- Closes the gear case that drives a vacuum's brush roller, and supports the free ends of its shafts.
- Datum: roller axis; x toward the motor's axis, which is 45.6 mm away; depth from the case's outer back.
- Case: round end of 11.3 mm inside radius at x 0, blunt end at x 50.8 with 11 mm half width, walls 2 mm at the back; draft takes 0.12 mm off their outside by depth 11.6. A tongue 0.95 mm thick stands inside, from depth 11.6 to 12.4.
- Screw bosses for 2.2 mm screws at (9.6, -11.2) and (39.5, 11.2), 4.6 mm across at their tops at depth 11.6. Round them the tongue is cut away, 4.9 mm across.
- Steel pins, 2 x 12 mm, at x 18.9 and 32.4, seated at depth 1.
- Roller gear: nylon, with a 4.15 mm bore open from depth 11.6 inward. It needs its second bearing there.
- Tooth load on that gear 15 N at peak, 1,300 rpm.
- Next wall at depth 18.
- Grease inside, dust outside; 100,000 a year.

The lid has to be a bearing as well as a cover, so it is moulded in acetal, on which the nylon gear turns without a bush.

A stub 3.9 mm across reaches 3.8 mm into the gear's bore. Even if it took the whole 15 N at the middle of its engagement, 2.1 mm from its root, the stress would be 15 × 2.1 × 32/(π × 3.9³) = 5 MPa. A low shoulder round the stub limits the gear's end play.

Two blind seats of 2.05 mm take the pins' ends, so the closed lid traps the pins and needs no clips. The plate is 1.8 mm thick. A rim, 0.8 mm deep, fits over the case's tongue with 0.07 mm of clearance and makes the grease's way out a bend. The outside is 0.1 mm within the case's at its back, but the case's draft takes off 0.12 mm by the joint. There the lid stands out by 0.02 mm, and by 0.05 mm round the screw bosses: nearly flush, and far from any neighbour.

The part in FreeCAD (millimetres):

```python
"""Roller gearbox lid."""

import math
import FreeCAD as App
import Part
from FreeCAD import Vector

WALL = 2
DRAFT = 0.6
SMALL_BOSS = 4.6
SMALL_CLEAR = 2.5
PIN = 2
ROLLER_STAGES = [(0.6, 12, 32), (0.6, 14, 31), (0.6, 31, 32)]
CASE_DEPTH, LID_T, LAP = 12.4, 1.8, 0.8


def centres(stages):
    """Distance of each shaft from the motor's."""
    return [sum(m * (a + b) / 2 for m, a, b in stages[:k]) for k in range(len(stages) + 1)]


DRIVE_SPAN = centres(ROLLER_STAGES)[-1]
DRIVE_SCREWS = [(9.6, -11.2), (39.5, 11.2)]


def discs(d, points, start, end, draft=DRAFT):
    """Round solids that have diameter d at start and narrow toward end."""
    height = abs(end - start)
    way = Vector(0, 0, end - start)
    solids = []
    for x, y in points:
        base = Vector(x, y, start)
        if draft:
            tip = d / 2 - height * math.tan(math.radians(draft))
            solids.append(Part.makeCone(d / 2, tip, height, base, way))
        else:
            solids.append(Part.makeCylinder(d / 2, height, base, way))
    return solids


def club(tail_r, nose_x, nose_half, more, z):
    """A case's outline from a round end to a blunt one, grown by more."""
    lean = math.asin((tail_r - nose_half) / nose_x)
    r = tail_r + more
    x, y = r * math.sin(lean), r * math.cos(lean)
    end = nose_x + more

    # rounded corners of the blunt end
    corner = 2.5 + more
    cx = nose_x - 2.5
    cy = (tail_r - 2.5 - cx * math.sin(lean)) / math.cos(lean)
    tx, ty = cx + corner * math.sin(lean), cy + corner * math.cos(lean)
    middle = (math.pi / 2 - lean) / 2
    mx, my = cx + corner * math.cos(middle), cy + corner * math.sin(middle)

    return Part.Wire([
        Part.LineSegment(Vector(x, y, z), Vector(tx, ty, z)).toShape(),
        Part.Arc(Vector(tx, ty, z), Vector(mx, my, z), Vector(end, cy, z)).toShape(),
        Part.LineSegment(Vector(end, cy, z), Vector(end, -cy, z)).toShape(),
        Part.Arc(Vector(end, -cy, z), Vector(mx, -my, z), Vector(tx, -ty, z)).toShape(),
        Part.LineSegment(Vector(tx, -ty, z), Vector(x, -y, z)).toShape(),
        Part.Arc(Vector(x, -y, z), Vector(-r, 0, z), Vector(x, y, z)).toShape(),
    ])


DRIVE_PINS = [(DRIVE_SPAN - x, 0) for x in centres(ROLLER_STAGES)[1:-1]]


def drive_outline(more, z):
    return club(11.3, DRIVE_SPAN + 5.2, 11, more, z)


bottom, top = CASE_DEPTH - LAP, CASE_DEPTH + LID_T
narrowing = (top - bottom) * math.tan(math.radians(DRAFT))

lid = Part.makeLoft([drive_outline(WALL - 0.1, bottom), drive_outline(WALL - 0.1 - narrowing, top)], True, True)
lid = lid.cut(Part.Face(drive_outline(1.02, bottom)).extrude(Vector(0, 0, LAP)))
lid = lid.multiFuse(discs(SMALL_BOSS + 0.1, DRIVE_SCREWS, bottom, top)).removeSplitter()
lid = lid.cut(discs(SMALL_CLEAR, DRIVE_SCREWS, bottom, top, 0))
lid = lid.multiFuse(discs(4.4, DRIVE_PINS, CASE_DEPTH, CASE_DEPTH - 0.6, 0))
lid = lid.cut(discs(PIN + 0.05, DRIVE_PINS, CASE_DEPTH - 0.6, CASE_DEPTH + 0.8, 0))
lid = lid.multiFuse(discs(8, [(0, 0)], CASE_DEPTH, CASE_DEPTH - 0.6, 0))
lid = lid.multiFuse(discs(3.9, [(0, 0)], CASE_DEPTH - 0.6, CASE_DEPTH - 4.6))  # journal for the roller's gear

result = lid.removeSplitter()
Part.show(result)
```
